Below a survey drone's lower deck, a tub closes the hull. Datum: x forward, y left, z up from the ground, in mm.
- Deck underside z = 266.5. M3 standoffs, 4.2 wide and ending at z = 262, at (-12, ±26), (-90, 0), (55, ±24.5), (73, ±24.5). Screws pull 500 N each; the last four also hold a 460 g gimbal, seated at z = 260.2.
- Payload standoffs pass at (8, ±26) and (-32, ±26).
- Side shells at y = ±43 end at z = 302, or 278 behind x = -61, with a slope from there to x = -38.
- Air duct 12 x 28 at (59.5, 0), gasket face z = 268; rain leaves here.
- Sockets, 20 across by 10, at x = -2 and 23.
- Cameras, 12 round, at y = ±28 with a 20 x 9 range finder between: one set looks aft at z = 255.5, one down at x = -107.
- Leg feet 39 wide at x = -16; rear hinge feet 30 x 47 at (-91.5, 292); battery above z = 268.
- Front camera fairings, up to 21 wide, run from x = 105 to 138 at y = ±37, z = 316. Between the side shells a top cover closes the nose down to z = 302.2, with a notch round each fairing.
- The socket at x = -2 has a rubber cover, its 2.4 tether 9 behind the socket's middle. Membranes inside, 64 x 18 ahead and 64 x 5 aft, keep rain out of the air holes.
- 2,000 a year.

So many openings and seats in one skin call for a moulding: PC-ABS, 1.5 mm thick, with one slide for the holes that face aft.

The screws are the main load. If the floor were drawn against the standoffs it would bend, so seven bosses, 8.4 mm wide, surround them and bear on the deck. Each has 34 mm² at its tip: 500 / 34 = 15 MPa. The floor stays 0.3 mm short of the standoffs. The floor under the screw heads is worse off. The gimbal's feet spread the pull of the last four screws, but the heads of the other three, 5.7 mm wide over 3.4 mm holes, bear on only 16.4 mm²: 500 / 16.4 = 30 MPa. PC-ABS yields at about 50 MPa, so it holds, but it will creep there and the screws will lose some of their pull; a locking patch on each thread keeps them from turning out.

Ahead, the floor is flat for the gimbal and sockets. At the tail it drops to z = 245, which gives both sets of cameras their depth. A lip 2.6 mm high rises behind the side shells, so rain runs past the seam. A low wall meets the duct's gasket, with six outlet slots inside it, and two 2.5 mm holes drain the tail. The notches for legs, hinges and battery have edges that lean 3.5 degrees, since the mould shuts along them.

CAD program (build123d, mm):

```python
"""Belly."""

import math
from collections import defaultdict
from functools import cache
from build123d import *

WALL = 1.5
CORNER_R, RIB_R, SHUT_OFF = 0.9, 0.6, 3.5  # in a moulding's inside corners and at the roots of its ribs; the lean of an edge where the mould's halves shut on each other
FLANK_Y = 43
TAIL_X = -134
SEAM_Y, SEAM_Z, SEAM_LOW_Z, SEAM_KNEES, SEAM_GAP = 35, 302, 278, (-61, -38), 0.2
PORT_SIZE = (20, 10)
PORT_TETHER = 9
TETHER_D = 2.4
SIDE_LAP = (-124.5, 126)
BELLY_LIP = (7.5, 76, 2.6)
NOSE_LIP, LIP_T = [(121, 41.6), (125.5, 41.6), (128.1, 41), (131.9, 35.1), (135.6, 25)], 1.2  # it runs on round the chin: x, y
EYE_GUARD, EYE_GUARD_PLAY = (26.3, 34.8, 313), 0.3  # under each front camera the lip rises as a guard, and shuts the cover's notch: from and to across the nose, top
GATE_TAB, GATE_TAB_AT = (18, 1.1), (BELLY_LIP[0] + 12, FLANK_Y - WALL - 0.72)  # the belly is gated on a tab of its left lip, as high as the cameras' guards
TAIL_DRAINS = [(-122, 15), (-122, -15)]
FINDER_SIZE = (20, 9)
BELLY_FLOOR_Z = 261.7  # its inner face
BELLY = [(0, FLANK_Y, SEAM_Z, 90, -4), (0, 0, BELLY_FLOOR_Z - WALL, 0, -90), (97, 0, 298, 0, -17), (-70, 0, 280, 180, -10)]
WAIST = [(0, FLANK_Y, SEAM_Z, 90, -1), (0, 0, 257, 0, -90), (-42, 0, 257, 0, -25), (-112, 0, 280, 180, -10)]
TAIL_Z = 245
TAIL = [(0, FLANK_Y + 0.3, SEAM_Z, 90, -1), (0, 0, TAIL_Z, 0, -90), (-98, 0, TAIL_Z, 0, -55), (TAIL_X, 0, SEAM_LOW_Z, 180, -1), (TAIL_X, SEAM_Y + 1, SEAM_LOW_Z, 132, -1), (-62, 0, SEAM_LOW_Z, 0, -10)]
CHIN = [(0, FLANK_Y - 0.4, SEAM_Z, 90, -2), (0, FLANK_Y, SEAM_Z - 3, 90, -62), (137.5, 0, SEAM_Z, 0, -2), (137.5, 0, SEAM_Z - 3, 0, -72), (135, SEAM_Y, SEAM_Z, 32, -2), (0, 0, 291, 0, -90), (78, 0, SEAM_Z, 180, -10)]
REAR_EYE_Y, REAR_EYE_Z, TAIL_VENT_Z, TAIL_VENTS, TAIL_VENT_PITCH = 28, 255.5, 264.5, 9, 7
DOWN_EYE_X = -107
FRONT_EYE_Y = 37
FRONT_EYE_Z = 316
FRONT_EYE_X = 138
EYE_D = 12
BELLY_SCREWS = [(-12, 26), (-12, -26)]
BELLY_BOSS = (8.4, 4.8)  # round each standoff; it bears on the lower deck, and the floor stays off the standoff's end: outside, bore
PAYLOAD_X = -12
PAYLOAD_THREADS = (40, 52)
PAYLOAD_PORT_X, GIMBAL_PORT_X = -2, 23
FRONT_VENTS = (90, 9, 7)  # x, count, pitch
TAIL_SCREW = (-90, 0)
PAD_Y = 38
FRAME_LOW = 268
BAR_X = 114
SINK_LOW = 270
DUCT_X = 59.5
DUCT = (12, 28)
GASKET_SQUEEZED = 2
LOWER_DECK_T = 1.52
FRONT_ROOT, REAR_ROOT = (89, 351), (-91, 292)  # x, z
FORK_FOOT = (30, 47, 3.5)
FORK_FOOT_SHIFT = 0.5
DRAIN_D = 2.5
LEG_X = -16
SOCKET_FOOT = (39, 266, 301, 3)
LEG_NOTCH_Z = FRAME_LOW + 0.5
GIMBAL_X = 64
HANGER_SCREWS = (18, 24.5)
X, Y, Z = Vector(1, 0, 0), Vector(0, 1, 0), Vector(0, 0, 1)


def way(heading, tilt=0):
    h, t = math.radians(heading), math.radians(tilt)
    return Vector(math.cos(t) * math.cos(h), math.cos(t) * math.sin(h), math.sin(t))


def slope(degrees):
    return math.tan(math.radians(degrees))


def side_plane(y):
    """Sketch plane for (x, z); it looks toward -y."""
    return Plane.XZ.offset(-y)


def post(at, along, d, length, draft=0.0):
    """A round boss or bore; it narrows by the draft as it goes."""
    plane = Plane(at, z_dir=along)
    return Solid.make_cone(d / 2, d / 2 - length * slope(draft), length, plane) if draft else Solid.make_cylinder(d / 2, length, plane)


def slab(x, y, z):
    """A block between two values on each axis."""
    return Solid.make_box(*(abs(b - a) for a, b in (x, y, z)), Plane((min(x), min(y), min(z))))


def pad(plane, size, radius, length, draft=0.0):
    """A rounded rectangular pad or pocket that stands on a plane, with draft."""
    shrink = abs(length) * slope(draft)
    with BuildPart() as part:
        for offset_by, less in ((0, 0), (length, shrink)):
            with BuildSketch(plane.offset(offset_by)):
                RectangleRounded(size[0] - 2 * less, size[1] - 2 * less, max(radius - less, 0.25))
        loft(ruled=True)
    return part.part


def rim(plane, inside, wall, radius, length, draft=0.0):
    """A rectangular wall that stands on a plane round an opening, and thins by the draft as it rises."""
    with BuildPart() as part:
        add(pad(plane, [v + 2 * wall for v in inside], radius + wall, length, draft))
        add(pad(plane, inside, radius, length, -draft), mode=Mode.SUBTRACT)
    return part.part


def outline(points, radius=0.0):
    with BuildSketch() as sketch:
        area = sum(a[0] * b[1] - a[1] * b[0] for a, b in zip(points, [*points[1:], points[0]]))
        Polygon(*(points if area > 0 else points[::-1]), align=None)
        if radius:
            fillet(sketch.vertices(), radius)
    return sketch.sketch


def faceted(facets, radius, inset=0.0, bounds=((-200, 200), (-80, 80), (220, 440))):
    """A convex body under its facets, with rounded edges; inset gives the room inside it."""
    with BuildPart() as body:
        add(slab(*bounds))
        for x, y, z, heading, tilt in facets:
            for side in (1, -1) if heading % 180 else (1,):
                normal = way(side * heading, tilt)
                split(bisect_by=Plane(Vector(x, side * y, z) - normal * inset, z_dir=normal), keep=Keep.BOTTOM)
        open_end = lambda e: any(abs(v - limit) < 1e-4 for v, limits in zip(e.center(), bounds) for limit in limits)
        fillet([e for e in body.edges() if not open_end(e)], max(radius - inset, 0.6))
    return body.part


def creases(part, where=lambda at: True):
    """The sharp inside edges of a part, of those whose middle lies where asked."""
    beside, found = defaultdict(list), []
    for face in part.faces():
        for edge in face.edges():
            beside[edge].append(face)
    for edge, faces in beside.items():
        if len(faces) == 2 and where(at := edge @ 0.5):
            a, b = (face.normal_at(at) for face in faces)
            if a.get_angle(b) > 1 and part.is_inside(at + (a - b).normalized() * 0.05):
                found.append(edge)
    return found


def mirrored(piece, plane=Plane.XZ):
    with BuildPart() as part:
        add(piece)
        mirror(about=plane, mode=Mode.REPLACE)
    return part.part


ROOTS = [(1, *FRONT_ROOT), (-1, *REAR_ROOT)]


def below_seam(lift):
    """All that lies under the seam between side shells and belly."""
    (rear, front), high, low = SEAM_KNEES, SEAM_Z + lift, SEAM_LOW_Z + lift
    with BuildPart() as part:
        extrude(Plane.XZ * outline([(-190, 200), (190, 200), (190, high), (front, high), (rear, low), (-190, low)]), 90, both=True)
    return part.part


def eye_pod(side, grow=0.0):
    """The fairing of a front stereo camera."""
    with BuildPart() as part:
        for x, width, radius in ((BAR_X - 9, 12, 5.4), (BAR_X + 2, 21, 9.9), (FRONT_EYE_X - 1.5, 20.2, 9.6), (FRONT_EYE_X, 18, 8.6)):
            with BuildSketch(Plane.YZ.offset(x)):
                with Locations((side * FRONT_EYE_Y, FRONT_EYE_Z)):
                    RectangleRounded(width + 2 * grow, width + 2 * grow, radius + grow)
        loft(ruled=True)
    return part.part


def side_lap(play=0.0):
    """The inner half of the belly's wall runs on up behind the side shell's edge."""
    (rear, front), (low_knee, high_knee), rise = SIDE_LAP, SEAM_KNEES, BELLY_LIP[2] + 2 * play
    seam = lambda lift: [(rear - 2 * play, SEAM_LOW_Z + lift), (low_knee, SEAM_LOW_Z + lift), (high_knee, SEAM_Z + lift), (front + 2 * play, SEAM_Z + lift)]
    with BuildPart() as lap:
        extrude(side_plane(FLANK_Y - WALL / 2 - 0.1 + play) * outline(seam(-1) + seam(rise)[::-1]), WALL / 2 + play, dir=-Y)
        add(pad(Plane((LEG_X, FLANK_Y + 1, SEAM_Z), X, -Y), (SOCKET_FOOT[0] - 2, 12), 1, 4, -2), mode=Mode.SUBTRACT)  # over the leg's socket the shell keeps its whole wall
    return lap.part


PAYLOAD_PORT, GIMBAL_PORT = (Plane((x, 0, BELLY_FLOOR_Z - WALL), Y, -Z) for x in (PAYLOAD_PORT_X, GIMBAL_PORT_X))


def port_cuts(port):
    """A port's opening, the hole for its cover's tether, and the recess that lets a nail under its tab."""
    return [pad(port.offset(-WALL - 1), PORT_SIZE, 3, WALL + 2), port * post((0, -PORT_TETHER, 1), -Z, TETHER_D, WALL + 2), port * pad(Plane((0, PORT_SIZE[1] / 2 + 4.5, -0.7)), (10, 5), 2, 1.5, -10)]


@cache
def tub(inset):
    with BuildPart() as part:
        for facets, radius in ((BELLY, 7), (WAIST, 5), (TAIL, 4), (CHIN, 1.5)):
            add(faceted(facets, radius, inset, ((-200, 200), (-80, 80), (220, SEAM_Z + 1))))
        if not inset:
            fillet(creases(part.part, lambda at: at.X > CHIN[-1][0] or abs(at.X - WAIST[2][0]) < 12 and at.Z < SEAM_Z - 1), CORNER_R)  # under the chin, and ahead of the waist
    return part.part


def tail_openings():
    """Rear cameras, range finder and a row of air holes."""
    holes = [post((TAIL_X - 2, side * REAR_EYE_Y, REAR_EYE_Z), X, EYE_D + 0.2, 5.5) for side in (1, -1)]
    holes.append(pad(Plane((TAIL_X - 2, 0, REAR_EYE_Z), Y, X), [v + 0.2 for v in FINDER_SIZE], 4.5, 5.5))
    return holes + [post((TAIL_X - 2, (k - TAIL_VENTS // 2) * TAIL_VENT_PITCH, TAIL_VENT_Z), X, 2, 5.5) for k in range(TAIL_VENTS)]


HANGER_HOLES = [(GIMBAL_X + dx * HANGER_SCREWS[0] / 2, side * HANGER_SCREWS[1]) for side in (1, -1) for dx in (1, -1)]
STANDOFFS, STANDOFF_HOLE = [*BELLY_SCREWS, TAIL_SCREW, *HANGER_HOLES], 4.2


def belly_notches():
    """The mouth of the battery bay, and the ways of the rear hinges and the leg sockets."""
    (end, x, z), (width, high, _), rise = ROOTS[1], FORK_FOOT, 48
    notch = lambda middle, low, half: [(middle + side * (half + up * slope(SHUT_OFF)), low + up) for side, up in ((-1, 0), (1, 0), (1, rise), (-1, rise))]
    with BuildPart() as hinge_way:
        extrude(side_plane(PAD_Y - 1.5) * outline(notch(x + end * FORK_FOOT_SHIFT, z - (high + 1) / 2, width / 2 + 0.3), 4.5), 30, dir=Y)
    with BuildPart() as mouth:
        extrude(Plane.YZ.offset(-120) * outline(notch(0, FRAME_LOW - 0.2, SEAM_Y)), 80, dir=-X)
    left = [hinge_way.part, pad(Plane((LEG_X, PAD_Y + 14, LEG_NOTCH_Z), X, Z), (SOCKET_FOOT[0] + 1, 30), 2, rise, -SHUT_OFF)]
    return [mouth.part, *left, *map(mirrored, left)]


def belly_lip():
    """Stiffens the lap between leg and chin."""
    (rear, front, high), inner, top, foot = BELLY_LIP, FLANK_Y - WALL, SEAM_Z - SEAM_GAP, SEAM_Z - 22
    section = [(inner - 1.3, SEAM_Z + high), (inner + 0.1, SEAM_Z + high), (inner + 0.1, top), (inner + 0.8, top), (inner - 0.9, foot), (inner - 1.6, foot)]
    with BuildPart() as lip:
        extrude(Plane.YZ * outline(section), front + 1, dir=X)
        add(pad(Plane(((rear + front) / 2, inner, foot - 1)), (front - rear, 10), 0.5, 30, 0.6), mode=Mode.INTERSECT)
    return lip.part


def nose_lip():
    """Stands on the chin, behind the lower edges of nose and side shells."""
    (start, edge), foot, top, (near, far, crest) = NOSE_LIP[0], SEAM_Z - 8, SEAM_Z + BELLY_LIP[2], EYE_GUARD
    both = lambda points: outline(points + [(x, -y) for x, y in points[::-1]])
    with BuildSketch(Plane.XY.offset(top)) as inside:
        add(both([(start - 5, edge), *NOSE_LIP[1:]]))
        offset(amount=-LIP_T, kind=Kind.INTERSECTION)
    with BuildSketch(Plane.XY.offset(top)) as guards:
        with Locations((FRONT_EYE_X, (near + far) / 2), (FRONT_EYE_X, -(near + far) / 2)):
            Rectangle(FRONT_EYE_X - start, far - near)
        add(both(NOSE_LIP), mode=Mode.INTERSECT)
        add(inside.sketch_local, mode=Mode.SUBTRACT)
    with BuildPart() as lip:
        add(slab((start, 200), (-80, 80), (foot, SEAM_Z - SEAM_GAP)))
        add(tub(WALL / 3), mode=Mode.INTERSECT)
        extrude(Plane.XY.offset(top) * both(NOSE_LIP), top - SEAM_Z + SEAM_GAP, dir=-Z)
        extrude(inside.sketch, top - foot, dir=-Z, taper=1, mode=Mode.SUBTRACT)
        extrude(guards.sketch, crest - top, dir=Z, taper=0.6)
        add([eye_pod(side, EYE_GUARD_PLAY) for side in (1, -1)], mode=Mode.SUBTRACT)
    return lip.part


PAYLOAD_HOLES = [(PAYLOAD_X + dx * PAYLOAD_THREADS[0] / 2, dy * PAYLOAD_THREADS[1] / 2) for dx in (1, -1) for dy in (1, -1)]


def tail_screw_well():
    return post((*TAIL_SCREW, BELLY_FLOOR_Z - WALL), -Z, 6.6, 20, -2)


@cache
def make_belly():
    with BuildPart() as belly:
        add(tub(0))
        add(tub(WALL), mode=Mode.SUBTRACT)
        add(below_seam(-SEAM_GAP), mode=Mode.INTERSECT)
        add([post((DOWN_EYE_X, side * REAR_EYE_Y, TAIL_Z - 1), Z, EYE_D + 0.2, 4) for side in (1, -1)], mode=Mode.SUBTRACT)
        add(post((*TAIL_SCREW, BELLY_FLOOR_Z), -Z, 10, BELLY_FLOOR_Z - TAIL_Z, -2))
        add(tub(0), mode=Mode.INTERSECT)
        add(tail_screw_well(), mode=Mode.SUBTRACT)
        rise = FRAME_LOW - LOWER_DECK_T - BELLY_FLOOR_Z
        add([post((x, y, BELLY_FLOOR_Z), Z, BELLY_BOSS[0], rise, 1) for x, y in STANDOFFS])
        fillet(creases(belly.part, lambda at: any(math.dist(tuple(at), (*seat, BELLY_FLOOR_Z)) < BELLY_BOSS[0] / 2 + 0.1 for seat in STANDOFFS)), RIB_R)
        add([post((x, y, BELLY_FLOOR_Z), Z, BELLY_BOSS[1], rise + 1, -1) for x, y in STANDOFFS], mode=Mode.SUBTRACT)
        add([post((x, y, 255), Z, 3.4, 9) for x, y in STANDOFFS], mode=Mode.SUBTRACT)
        add(pad(Plane((DOWN_EYE_X, 0, TAIL_Z - 1), Y, Z), [v + 0.2 for v in FINDER_SIZE], 4.5, 4), mode=Mode.SUBTRACT)
        add([side_lap(), mirrored(side_lap()), belly_lip(), mirrored(belly_lip()), nose_lip()])
        add(pad(Plane((*GATE_TAB_AT, SEAM_Z + BELLY_LIP[2])), GATE_TAB, 0.4, EYE_GUARD[2] - SEAM_Z - BELLY_LIP[2], 0.6))
        add(belly_notches(), mode=Mode.SUBTRACT)
        add([post((x, y, TAIL_Z - 1), Z, DRAIN_D, 4) for x, y in TAIL_DRAINS], mode=Mode.SUBTRACT)  # what passes the battery's cap leaves here
        add([post((x, y, 255), Z, STANDOFF_HOLE + 0.4, 9) for x, y in PAYLOAD_HOLES], mode=Mode.SUBTRACT)
        add(port_cuts(PAYLOAD_PORT) + port_cuts(GIMBAL_PORT)[:1], mode=Mode.SUBTRACT)
        add(rim(Plane((DUCT_X, 0, BELLY_FLOOR_Z)), DUCT, 1.6, 1, SINK_LOW - GASKET_SQUEEZED - BELLY_FLOOR_Z, 0.6))  # the air channel's foot
        fillet(creases(belly.part, lambda at: abs(at.Z - BELLY_FLOOR_Z) < 0.01 and abs(at.X - DUCT_X) < DUCT[0] and abs(at.Y) < DUCT[1] / 2 + 2), CORNER_R)
        fillet(creases(belly.part, lambda at: 4.5 < math.dist((at.X, at.Y), TAIL_SCREW) < 6.5), RIB_R)
        add([pad(Plane((DUCT_X, (k - 2.5) * 4.6, 259)), (DUCT[0] - 1, 3.2), 1, 4) for k in range(6)], mode=Mode.SUBTRACT)  # its outlet
        x, count, pitch = FRONT_VENTS
        add([pad(Plane((x, (k - (count - 1) / 2) * pitch, BELLY_FLOOR_Z + 6)), (3.6, 2.2), 0.8, 22) for k in range(count)], mode=Mode.SUBTRACT)  # the dry side breathes under the chin
        add(tail_openings(), mode=Mode.SUBTRACT)
    return belly.part


result = make_belly()
```
